Index and ring finger of a therapy glove each need a cover for the finger's back, which carries six holders of an air-driven actuator and flexes between them. Counting back from the tip holder along an arc of 63 mm radius at the outer face, the holders stand 14.5° apart, the glove's body is sewn on at 82.5°, and a strap passes close on one side between 53 and 68°; each holder pinches the cover over 6.5 mm of its length and has two 4.5 mm shoulders, 7.5 mm apart across the finger, and a tip pocket 24 mm wide is sewn to the edges. From this resting arc the finger bends 140° further, about joints some 10 mm below the surface, and it also opens straight; 40,000 a year are needed.

The cover is also the hinge between the holders, so its stretch decides the design. A bend of 140° about joints 10 mm below asks 2.44 × 10 = 24 mm of growth. The piece is about 102 mm long, in 2 mm neoprene with its stretch along the finger, 30 % under 7 N. Only the 89 mm from the seam to the tip holder spans the joints, and the holders pinch some 36 mm of that, so about 53 mm is free to stretch. At 30 % it gives 16 mm, which is 8 mm too little for the full bend. Before the piece is made, the cloth must be changed for one that stretches 60 % under the same 7 N, which gives 32 mm. When the finger opens, the spare length puckers between the holders.

The arc curves one way only, so a flat blank lies on it without darts, and one stroke of a steel-rule die cuts outline and holes. The twelve 4.5 mm holes come in pairs 15.7 mm apart. That is the 14.5° step taken at mid-thickness, where the length of the cloth doesn't change as it is rolled.

It is 24 mm wide, to match the pocket, with tip corners of 7 mm radius. On the strap's side a waist takes off 3 mm, so that the strap doesn't ride on the edge.

The part in CadQuery (millimetres):

```python
"""Finger back."""

import math
import cadquery as cq

holder_count = 8
on_wrap = 1  # the last holder that stands on the wrap
knuckle = 2  # the last holder that stands still; the actuator before it really gives a little with the back of the hand
radius, step = 63, 14.5  # the cloth at rest: its radius, and its bend from holder to holder
pin_pitch = 7.5
post_d = 4.5
cloth_t = 2
cloth_hole_d, seam_y = post_d, 5  # a seam lies this far beyond a holder
finger_w, waist_depth, waist_slope = 24, 3, 3  # a finger's back has a waist where a strap passes
waist_side = -1
tip_l, tip_r = 7.5, 7  # of a finger's cloth beyond the end of its arc

last = holder_count - 1
seam_angle = math.degrees(seam_y / radius)
mean_radius = radius - cloth_t / 2
pin_places = [(-pin_pitch / 2, 0), (pin_pitch / 2, 0)]


def on_arc(r, angle):
    """The (y, z) of a point at this radius and angle back from the end of the arc."""
    a = math.radians(angle)
    return -r * math.sin(a), r * math.cos(a) - radius


def waist_section(angle, x):
    """A radial section of the waist's cutter, from x outward past the cloth's edge."""
    outside = finger_w / 2 + 2
    low, high = on_arc(radius - 5, angle), on_arc(radius + 3, angle)
    return cq.Wire.makePolygon(
        [
            (waist_side * x, *low),
            (waist_side * outside, *low),
            (waist_side * outside, *high),
            (waist_side * x, *high),
        ],
        close=True,
    )


# One length from the wrap's edge to the fingertip
root = (last - on_wrap) * step
inner = radius - cloth_t
back = (
    cq.Workplane("YZ")
    .moveTo(tip_l, 0)
    .lineTo(0, 0)
    .threePointArc(on_arc(radius, root / 2), on_arc(radius, root))
    .lineTo(*on_arc(inner, root))
    .threePointArc(on_arc(inner, root / 2), (0, -cloth_t))
    .lineTo(tip_l, -cloth_t)
    .close()
    .extrude(finger_w / 2, both=True)
    .edges("|Z and >Y")
    .fillet(tip_r)
)

# The waist, its slopes carried 1 mm past the cloth's edge
first, second = (last - knuckle) * step, (last - knuckle - 1) * step
slope_angle = math.degrees(waist_slope * (waist_depth + 1) / waist_depth / mean_radius)
half = finger_w / 2
waist = cq.Solid.makeLoft(
    [
        waist_section(first + slope_angle, half + 1),
        waist_section(first, half - waist_depth),
        waist_section(second, half - waist_depth),
        waist_section(second - slope_angle, half + 1),
    ],
    True,
)
back = back.cut(cq.Workplane(obj=waist))

# The arc ends a seam beyond the tip anchor
axis = (0, 0, -radius), (1, 0, -radius)
back = back.rotate(*axis, -seam_angle)

# Holes for the holders' pins
punch = (
    cq.Workplane("XY", origin=(0, 0, -cloth_t - 1))
    .pushPoints(pin_places)
    .circle(cloth_hole_d / 2)
    .extrude(cloth_t + 2)
)
for k in range(last - on_wrap):
    back = back.cut(punch.rotate(*axis, k * step))

result = back
```
